Once a page of a book stands nearly upright, a blade swings beneath it and carries it to the other side. Design that blade.

- Drive: a servo horn on an upright shaft, 38.5 mm outside the ledge that the book rests on. The horn's flat top is 40.5 mm above the book's bed and has the shaft's M3 centre screw and M3 threads at 10, 20 and 24 mm. The horn is 28 mm long.
- Swing: 180°, passing over the ledge, which is 30 mm high, and a book 20 mm thick.
- Reach: at least 60 mm past the ledge's face when pointing at the book.
- Other moving parts come as near as 110 mm to the shaft.
- Load: a sheet of 5 g; the servo stalls at 1.0 N·m.
- It touches paper on every turn.
- Quantity: five a year.

Reach sets the length. At 105 mm from the shaft the tip passes the ledge's face by 66.5 mm and keeps clear of the other moving parts.

The sheet weighs almost nothing, so the case to design for is a blocked tip: 1.0 N·m at 105 mm is 9.5 N. Just past the horn, where the blade narrows to 8.5 × 5 mm, that bends it with 0.68 N·m, or about 11 MPa. Solid PETG takes that, printed flat so that the layers run along the blade.

The root is 14.6 wide over the horn and tapers between 26 and 33 mm, with the corners rounded. The centre screw and the outermost thread, 24 mm away, hold it; the long spacing keeps the screw forces low. A round tip and a bevelled upper edge let paper slide over it.

The part in OpenSCAD (millimetres):

```openscad
// Sweeper. Origin on the shaft's axis, level with the horn's flat top, 40.5 above the book's bed; +z is up, and the tip is toward +x.

$fn = 96;

LEAD_IN = 0.5;
M3_CLEAR = 3.4;
HORN_HOLES = [10, 20, 24];
SWEEPER_REACH = 105;
SWEEPER_W = 8.5;
SWEEPER_ROOT_W = 14.6;
SWEEPER_NECK = [26, 33];
SWEEPER_T = 5;

root = SWEEPER_ROOT_W / 2;
blade = SWEEPER_W / 2;
tip = SWEEPER_REACH - SWEEPER_W / 2;
neck_r = 8;
neck_angle = atan((root - blade) / (SWEEPER_NECK[1] - SWEEPER_NECK[0]));
neck_run = neck_r * tan(neck_angle / 2); // from a neck corner to the end of its fillet
eps = 0.1;

function arc(centre, r, from, to, steps) =
    [for (i = [0:steps]) let (a = from + (to - from) * i / steps)
        centre + r * [cos(a), sin(a)]];

// The -y half of the outline, from root to tip, drawn in by inset
function side(inset) = concat(
    arc([0, 0], root - inset, 180, 270, $fn / 4),
    arc([SWEEPER_NECK[0] - neck_run, neck_r - root], neck_r - inset, -90, neck_angle - 90, 8),
    arc([SWEEPER_NECK[1] + neck_run, -blade - neck_r], neck_r + inset, 90 + neck_angle, 90, 8),
    arc([tip, 0], blade - inset, -90, 0, $fn / 4)
);

function outline(inset) =
    let (s = side(inset))
    concat(s, [for (i = [len(s) - 2:-1:1]) [s[i][0], -s[i][1]]]);

function at_height(points, z) = [for (p = points) [p[0], p[1], z]];

module body() {
    full = outline(0);
    n = len(full);
    polyhedron(
        points = concat(
            at_height(full, 0),
            at_height(full, SWEEPER_T - LEAD_IN),
            at_height(outline(LEAD_IN), SWEEPER_T)
        ),
        faces = concat(
            [[for (i = [0:n - 1]) i]],
            [for (ring = [0, n], i = [0:n - 1]) let (j = (i + 1) % n)
                [ring + i, ring + n + i, ring + n + j, ring + j]],
            [[for (i = [n - 1:-1:0]) 2 * n + i]]
        ),
        convexity = 4
    );
}

module hole(x, r) {
    translate([x, 0, -eps])
        cylinder(r = r, h = SWEEPER_T + 2 * eps);
}

difference() {
    body();
    for (x = [0, HORN_HOLES[2]])
        hole(x, M3_CLEAR / 2);
    hole(HORN_HOLES[1], 1.2);
}
```
